The front of a robot vacuum rests on a swivelling caster, and this stem is the pivot that joins its fork to the chassis. Heights are in mm from the floor.

- Chassis: a plastic bore of 4.2, from 27 to 38, in which the stem turns freely.
- Fork: an acetal hub with a 3.92 bore, from 19.5 to 26.2, which must turn with the stem and never drop off. A washer fills the gap to the chassis.
- The fork is held up from below while the stem is pressed into it from above; a circuit board, fitted later, lies at 44.
- Worst load: the wheels push the roller against a low sill with 20 N, acting at height 9.
- Dust and damp floors; 100,000 a year.

A headed pin does both jobs: its shank is the pivot and its head keeps the caster from falling out when the robot is lifted. Cold heading forms it from wire with almost no waste, which suits this number, and low-carbon heading steel flows well into the head. Nickel plating protects it from damp.

The shank is 4 mm, which gives 0.2 of play in the chassis. The sill's push acts 18 mm below the bore's mouth: 20 × 18 = 360 N mm, or about 57 MPa in a 4 mm shank, well within this steel.

A knurl from 20.5 to 26, which is not modelled, grips the fork, and the tip is chamfered to start the press. The head is 7 mm across and 1.5 high. It sits 0.2 above the chassis boss, so the caster swivels without being clamped, and ends at 39.7, clear of the board.

CAD program (OpenSCAD, mm):

```openscad
// Caster stem.

$fn = 96;

stem_top = 38.2;
stem_d = 4;
fork_z = 19.5;
stem_profile = [
    [0, fork_z + 0.3],
    [stem_d / 2 - 0.3, fork_z + 0.3],
    [stem_d / 2, fork_z + 0.7],
    [stem_d / 2, stem_top],
    [3.5, stem_top],
    [3.5, stem_top + 1.1],
    [3.1, stem_top + 1.5],
    [0, stem_top + 1.5]
];

rotate_extrude()
    polygon(stem_profile);
```
